This is the long floor beam under one wall of a 4,700 mm long machine cabin. Electrical cabinets stand outside it, and their cables enter the cabin through it.

- It lies on levelled ground. The other floor beams, 177.8 mm high, are welded to its inner side.
- The wall frame, 50.8 mm wide and about 310 kg with its sheets, stands flush with the outer face. Floor plates rest on the inner 50 mm.
- Six M10 bolts hold the wall, 25.4 mm from the outer face, at 230, 700, 1,600, 3,100, 4,000 and 4,470 mm from one end. They go in from above only.
- Cables and water hoses up to 18 mm thick, several to a lane, cross at 1,398, 2,248, 3,877 and 3,978 mm from the same end, 55 mm above the ground. Rubber bushes with a 40 mm bore line their way.
- An M6 earth screw sits on the outer face at 2,690 mm, 80 mm up.
- 20 a year.

The beam must be level with its neighbours, wide enough for wall and floor side by side, and hollow where cables cross. Sawn steel box section, 101.6 × 177.8 × 6.35 mm, does all three with no welding of its own.

Even if it hung free between its ends, wall and own weight (about 120 kg) would give 2.5×10⁶ N mm / 1.3×10⁵ mm³ = 19 MPa at the cable hole near its middle.

The inside can't be reached, so the top wall has six 13 mm countersunk holes for M10 blind rivet nuts, which sit flush under the wall frame. The 6.35 mm wall is within such a nut's grip, and holds an M6 thread for the earth screw directly.

Each cable lane is a 44 mm hole through both side walls, which takes the 40 mm bush. At 55 mm up, the holes stay clear of the corners.

The cut beam is drilled and tapped, welded into the floor, then painted. The M6 thread and a 20 mm circle round it are masked first, so that the earth lead's lug meets bare steel.

The part in FreeCAD (millimetres):

```python
"""Cable beam. Z runs along it toward the end from which the brief measures; the top wall faces -Y, the outer face -X."""

import FreeCAD as App
import Part
from FreeCAD import Vector

RIVET_NUTS, SINK = {8: (11, 17), 10: (13, 22)}, 1.5  # thread: hole and length; depth of the countersunk head

CABIN_Y = 4700
MID_Y = CABIN_Y / 2
BAR, POST, SKID = 50.8, 101.6, 177.8  # stock box sections
DECK = 6.35
CROSS_BEAMS = [660, 1500, MID_Y, 2680, 2925, 3775]
CABLE_Z = 55
CABLE_HOLE = 44
LANES = {"robot": CROSS_BEAMS[1] - POST, "table": MID_Y - POST, "laser": CROSS_BEAMS[5] + POST, "water": CROSS_BEAMS[5] + 2 * POST}
SIDE_BOLTS_Y = [230, 700, 1600, 3100, 4000, 4470]
EARTH_Y = 2690  # the cabin's earth screw lies in the mains cabinet's plinth


def rounded_bar(w, h, length, r):
    """A bar centred on Z, with its long edges rounded."""
    bar = Part.makeBox(w, h, length, Vector(-w / 2, -h / 2, 0))
    return bar.makeFillet(r, [e for e in bar.Edges if abs(e.Length - length) < 1e-6])


outside = rounded_bar(POST, SKID, CABIN_Y, 2 * DECK)
inside = rounded_bar(POST - 2 * DECK, SKID - 2 * DECK, CABIN_Y, DECK)
tube = outside.cut(inside)

holes = []

# countersunk rivet nut holes in the top wall
nut_hole = RIVET_NUTS[10][0]
for y in SIDE_BOLTS_Y:
    spot = Vector(-BAR / 2, -SKID / 2, y)
    holes.append(Part.makeCylinder(nut_hole / 2, 2 * DECK, spot, Vector(0, 1, 0)))
    holes.append(Part.makeCone(nut_hole / 2 + SINK, nut_hole / 2, SINK, spot, Vector(0, 1, 0)))

# earth screw, M6, through the outer wall
holes.append(Part.makeCylinder(6 / 2, 2 * DECK, Vector(-POST / 2, SKID / 2 - 80, CABIN_Y - EARTH_Y), Vector(1, 0, 0)))

# cable holes through both side walls
for y in LANES.values():
    holes.append(Part.makeCylinder(CABLE_HOLE / 2, POST, Vector(POST / 2, SKID / 2 - CABLE_Z, CABIN_Y - y), Vector(-1, 0, 0)))

result = tube.cut(holes)
Part.show(result)
```
